- An upright on a laser head that holds up the conduit with the fibre and hoses.
- Datum: top of the foot plate it stands on.
- Foot plate: two M6 screws come up from below, 16 mm apart across the head, and reach 10.5 mm above the datum.
- At the top, 410 mm up, a conduit clip is held by one M6 screw, which enters 9.5 mm.
- The conduit may pull with 50 N in any level direction, 17 mm above the top. The tip should give less than 3 mm.
- The head counts toward the robot's payload, so every 100 g matters.
- Indoors, some stray laser light and oil mist.
- 300 a year.

Nothing here needs more than a straight bar, so the mast is drawn 6061 flat bar, 16 × 30 mm, sawn to 410 mm. The ends are tapped in a jig and the piece is anodised. It weighs 1.6 × 3.0 × 41 × 2.7 = 531 g; steel would weigh almost three times that.

Stiffness sets the section. Across its thin side, 50 N at the conduit bends it by 50 × 427³ / (3 × 69,000 × 10,240) = 1.8 mm, inside the 3 mm allowed. The stress at the foot is only 50 × 427 / 1,280 = 17 MPa.

The 30 mm side lies across the head, in line with the two foot screws, and leaves 7 mm from each screw's centre to the edge. Their threads are 12 mm deep.

The model, in FreeCAD:

```python
"""Mast.

Z = 0 is the underside of the 12 mm foot plate, so the brief's datum is at Z = 12; the bar's middle stands at Y = 6.
"""

import math
import FreeCAD as App
import Part
from FreeCAD import Vector

PITCH = {3: 0.5, 4: 0.7, 5: 0.8, 6: 1, 8: 1.25, 10: 1.5, 12: 1.75, 16: 2, 24: 1.5}
TAP_DRILL = {3: 2.5, 4: 3.3, 5: 4.2, 6: 5, 8: 6.8, 10: 8.5, 12: 10.2, 16: 14, 24: 22.5}

# Screws: diameter, length, grip
CLIP_BOLT = (6, 12, 2.5)
SECTION = 80
MAST, MAST_FOOT, MAST_OFFSET = (16, 30, 410), (45, SECTION, 12), 6
MAST_BOLTS = (6, 16, 5.5)


def tap(point, way, d, length, grip):
    """The tapped hole for a screw, from a point on the face into the material."""
    thread = math.ceil(length - grip + 1.5 * PITCH[d])
    drilled = math.ceil(thread + 2 * PITCH[d])
    hole = Part.makeCylinder(d / 2, thread, point, way)
    core = Part.makeCylinder(TAP_DRILL[d] / 2, drilled, point, way)
    return hole.fuse(core)


width, depth, height = MAST
bottom = MAST_FOOT[2]
top = bottom + height

piece = Part.makeBox(width, depth, height, Vector(-width / 2, MAST_OFFSET - depth / 2, bottom))
for y in (8, -8):
    piece = piece.cut(tap(Vector(0, MAST_OFFSET + y, bottom), Vector(0, 0, 1), *MAST_BOLTS))
piece = piece.cut(tap(Vector(0, MAST_OFFSET, top), Vector(0, 0, -1), *CLIP_BOLT))

result = piece.removeSplitter()
Part.show(result)
```
